- The cold-stage cylinder of a helium refrigerator: it joins a copper block near 80 K to one near 20 K, and a displacer slides inside it.
- Datum: the tube's cold end.
- Both ends are brazed into sockets, bored to suit its outside up to 36 mm. The cold socket is 8 mm deep, the warm one 9 mm, and their floors are 106 mm apart.
- Bore: 32 mm. The displacer's sprung seal sweeps from 75 to 103 mm and enters from the warm end.
- Inside: helium to 27 bar. Outside: high vacuum.
- Heat leaking along it comes off a cooling power of only 5 W; keep it under 0.5 W.
- 300 needed yearly.

Pressure asks for wall and the heat leak asks for none. Stainless 304 is strong, conducts poorly in the cold and brazes well.

With a 1 mm wall the section is 104 mm². Between 80 and 20 K the steel's conductivity adds up to about 330 W/m, so over the 89 mm free length the leak is 104e-6 × 330 / 0.089 = 0.39 W. Twice the wall would break the limit.

At 27 bar the hoop stress is 2.7 × 16.5 / 1 = 45 MPa, far below the 205 of annealed steel. A thinner tube would hold too, but 1 mm leaves a wall that can be turned, brazed and then honed.

I turn it from thick tube, so that the 34 mm outside is true enough for the braze gap. The warm mouth opens by 0.5 mm a side in a 20° cone to gather the seal in. The cone ends 1.6 mm beyond the seal's highest point.

The part in build123d (millimetres):

```python
"""Second cylinder."""

from math import radians, tan
from build123d import *

LEAD_ANGLE = 30
BORE_2 = 32
TUBE_T = 1
STATION_1_Z = 250
STATION_2_Z = 111
STATION_2_FLOOR = 6
COLD_L = 36
STATION_FLOOR = 12
LEAD_IN = 3
TUBE_1_Z, TUBE_2_Z = STATION_1_Z + STATION_FLOOR, STATION_2_Z + STATION_2_FLOOR + COLD_L
TUBE_2_L = TUBE_1_Z - LEAD_IN - TUBE_2_Z


def disc(d, z0, z1, mode=Mode.ADD):
    with Locations((0, 0, (z0 + z1) / 2)):
        Cylinder(d / 2, abs(z1 - z0), mode=mode)


def bore(d, z0, z1, at=((0, 0),)):
    with Locations(*at):
        disc(d, z0, z1, Mode.SUBTRACT)


def turned(*points, mode=Mode.ADD):
    """Revolves a half section of (diameter, z) points."""
    with BuildSketch(Plane.XZ, mode=Mode.PRIVATE) as half:
        Polygon(*[(d / 2, z) for d, z in points], align=None)
    add(revolve(half.sketch, Axis.Z, mode=Mode.PRIVATE), mode=mode)


def lead_in(d, z, size=1, way=-1, angle=LEAD_ANGLE):
    root = z + way * size / tan(radians(angle))
    turned((0, z), (0, root), (d, root), (d + 2 * size, z), mode=Mode.SUBTRACT)


def make_tube(outside, inside, length):
    with BuildPart() as p:
        disc(outside, 0, length)
        if inside:
            bore(inside, 0, length)
    return p.part


d = BORE_2
length = TUBE_2_L

with BuildPart() as p:
    add(make_tube(d + 2 * TUBE_T, d, length))
    lead_in(d, length, TUBE_T / 2, angle=20)

result = p.part
```
